This part joins a vacuum pump's iron chamber to its motor, and is the chamber's rear wall, on which carbon vane ends rub. Datum: the motor frame's front face and the shaft axis, y up.
- Frame: 108 mm bore, 117 mm outside; three M4 tie bolts come from behind at radius 63.3, at 30°, 150° and 270°.
- Chamber wall: 22.5 mm forward. Bore 66 mm, centred 4.5 mm below the axis. A 14 mm inlet channel, open to the wall, ends round (−31.5, 31.1).
- Chamber fixings: M5 screws at (0, 36) and (±29.3, −32.5), 9.5 mm of thread; 5 mm dowels at (±42.7, −9.6), 8 mm deep. The dowel holes are finished through chamber and shield together, once the chamber is screwed down with its gap above the rotor set.
- Bearing 35 × 11 mm: front face at 11.43 mm, rear face 0.15 mm proud for a retainer with M4 screws at radius 23, same angles. Load 220 N radial.
- Shaft seal 30 × 7 mm ahead of it, on a 20 mm track.

Running gaps are 0.04 mm at up to 105 °C. We need 10,000 a year.

With gaps of 0.04 mm at 105 °C, the wall must grow like the iron chamber and bear rubbing carbon. That settles cast iron, sand cast with 1.5° draft.

The spigot, 107.96 mm in diameter and 3 mm long, and the bearing and seal seats are turned in one chucking, so they share an axis. The chamber wall is milled and ground.

The raised wall has a radius of 50 mm, which takes in the chamber, screws and dowels. The inlet channel reaches past it, so a lobe of 11.5 mm radius leaves a 4.5 mm land round the channel's end.

On the motor side, a ring-shaped recess saves iron but stops 14.5 mm behind the wall. The M5 holes are drilled 11.1 mm deep, so they don't break through into the motor.

Three lugs, 11.5 mm thick and tapped M4, take the tie bolts. A 2.5 mm web with a 20.5 mm hole backs the seal.

CAD program (build123d, mm):

```python
"""Drive shield."""

import math
from build123d import *

WALL_Y = 55
FRAME_Y = 77.5
SHOULDER_Y = 77
PITCH = {3: 0.5, 4: 0.7, 5: 0.8, 6: 1}  # ISO 261 coarse threads
SHIELD_THREAD = 9.5
BEARING_OD = 35
BEARING_W = 11
BEARING_SHIFT = 0.07  # half the bearing's axial play: its inner ring is held this far forward of its outer ring
ECCENTRIC = 4.5
SEAL_OD = 30
NOTCHES = 9
NOTCH_STEP = 18.5
FILTER_R = 53.5
FILTER_ANGLE = 131.5
CHANNEL_R = 47.5
BODY_SCREW_R = 40.5
DOWEL_D = 5
DOWEL_R = 43
DOWEL_DEPTH = 8
SHELL_R, DISC_T, BOSS_R, LOBE_R = 58.5, 15.5, 50, 11.5
SHIELD_L = FRAME_Y - WALL_Y
SPIGOT_PLAY, SPIGOT_L, HUB_R, SHAFT_HOLE, SEAL_FLOOR, SEAT_LEAD = 0.04, 3, 28, 20.5, 20, (0.4, 1)
BEARING_FLOOR = FRAME_Y - SHOULDER_Y + BEARING_W - BEARING_SHIFT
RETAINER_Z = BEARING_FLOOR - BEARING_W
RETAINER_NIP = 0.15
RETAINER_SCREW_R = 23
HUB_THREAD = 9.5
HUB_FACE = RETAINER_Z + RETAINER_NIP
LUG_R, LUG_W, LUG_T, LUG_ROUND, LUG_NOSE = 68.5, 17, 11.5, 1.2, 7
TIE_R = 63.3
TIE_ANGLES = (30, 150, 270)
FRONT_BORE = 108
DOWN = (Align.CENTER, Align.CENTER, Align.MAX)


def on_circle(radius, angle, centre=(0, 0)):
    return centre[0] + radius * math.cos(math.radians(angle)), centre[1] + radius * math.sin(math.radians(angle))


BORE_AT = (0, -ECCENTRIC)
FILTER_AT, CHANNEL_END = (on_circle(r, FILTER_ANGLE, BORE_AT) for r in (FILTER_R, CHANNEL_R))
BODY_SCREWS = [on_circle(BODY_SCREW_R, a, BORE_AT) for a in (90, 270 - 2.5 * NOTCH_STEP, 270 + 2.5 * NOTCH_STEP)]
DOWELS = [on_circle(DOWEL_R, 270 + side * NOTCHES / 2 * NOTCH_STEP, BORE_AT) for side in (-1, 1)]
RETAINER_SCREWS = [on_circle(RETAINER_SCREW_R, a) for a in TIE_ANGLES]
TIE_BOLTS = [on_circle(TIE_R, a) for a in TIE_ANGLES]
HUB_END = Plane((0, 0, HUB_FACE), (-1, 0, 0), (0, 0, -1))


def turn(*profile, mode=Mode.ADD):
    """Revolves (radius, z) points about z; a third number rounds that corner."""
    with BuildSketch(Plane.XZ) as half:
        Polygon(*[p[:2] for p in profile], align=None)
        for r, z, corner in (p for p in profile if len(p) == 3):
            fillet(half.vertices().sort_by_distance((r, z, 0))[0], corner)
    revolve(half.sketch.faces(), Axis.Z, mode=mode)


def drill(places, d, top, depth, face=Plane.XY):
    with Locations(*[face.location * Pos(x, y, top) for x, y in places]):
        Cylinder(d / 2, depth, align=DOWN, mode=Mode.SUBTRACT)


def tap(places, d, top, depth, face=Plane.XY):
    """Blind tapped holes, drilled two pitches deeper than the thread."""
    drill(places, d, top, depth, face)
    drill(places, d - PITCH[d], top, depth + 2 * PITCH[d], face)


def bored_seat(d, mouth, floor):
    """The (radius, z) points of a seat for a bearing or seal, with its lead-in."""
    return [(d / 2 + SEAT_LEAD[0], mouth), (d / 2, mouth + math.copysign(SEAT_LEAD[1], floor - mouth)), (d / 2, floor)]


def hub_profile():
    return [(HUB_R + 1, HUB_FACE), *bored_seat(BEARING_OD, HUB_FACE, BEARING_FLOOR), *bored_seat(SEAL_OD, BEARING_FLOOR, SEAL_FLOOR)]


machined = True

back, cast_hub, spigot = -SPIGOT_L - 2, HUB_FACE - 2, (FRONT_BORE - SPIGOT_PLAY) / 2
with BuildPart() as lugs:
    with BuildSketch(Plane.XY.offset(LUG_T)) as outline:
        with PolarLocations(LUG_R, 3, TIE_ANGLES[0]):
            Rectangle(LUG_W, LUG_W, align=(Align.MAX, Align.CENTER))
        fillet(outline.vertices().sort_by(Axis.Y)[2:], 1.5)
        fillet(outline.vertices().group_by(Axis.Y)[0], LUG_NOSE)  # the bottom lug is round-nosed
    extrude(amount=back - LUG_T, taper=1.5)
    fillet(lugs.edges().group_by(Axis.Z)[-1], LUG_ROUND)
with BuildPart() as shield:
    turn((0, back), (SHELL_R - 0.1, back), (SHELL_R + 0.3, LUG_T - LUG_ROUND), (SHELL_R + 0.1, DISC_T, 1), (0, DISC_T))
    for centre, radius in (((0, 0), BOSS_R), (CHANNEL_END, LOBE_R)):  # back wall of the chamber and of its inlet channel
        with BuildSketch(Plane.XY.offset(SHIELD_L)), Locations(centre):
            Circle(radius)
        extrude(amount=DISC_T - SHIELD_L, taper=-1.5)
    fillet(shield.faces().filter_by(Plane.XY).sort_by(Axis.Z)[1].inner_wires()[0].edges(), 1.2)
    add(lugs.part)
    turn((0, back), (50, back), (49, 8, 3), (HUB_R + 0.5, 8, 3), (HUB_R, cast_hub), (0, cast_hub), mode=Mode.SUBTRACT)
    if machined:
        turn((0, back), (2 * SHELL_R, back), (2 * SHELL_R, 0), (spigot, 0), (spigot, 0.5 - SPIGOT_L), (spigot - 0.5, -SPIGOT_L), (0, -SPIGOT_L), mode=Mode.SUBTRACT)
        turn((0, back), (HUB_R + 1, back), *hub_profile(), (0, SEAL_FLOOR), mode=Mode.SUBTRACT)
        drill([(0, 0)], SHAFT_HOLE, SHIELD_L, SHIELD_L)
        tap(BODY_SCREWS, 5, SHIELD_L, SHIELD_THREAD)
        tap(RETAINER_SCREWS, 4, 0, HUB_THREAD, HUB_END)
        drill(DOWELS, DOWEL_D, SHIELD_L, DOWEL_DEPTH + 0.5)
        drill(DOWELS, DOWEL_D - 0.2, SHIELD_L, DOWEL_DEPTH + 2)
        drill(TIE_BOLTS, 4, LUG_T, LUG_T)

result = shield.part
```
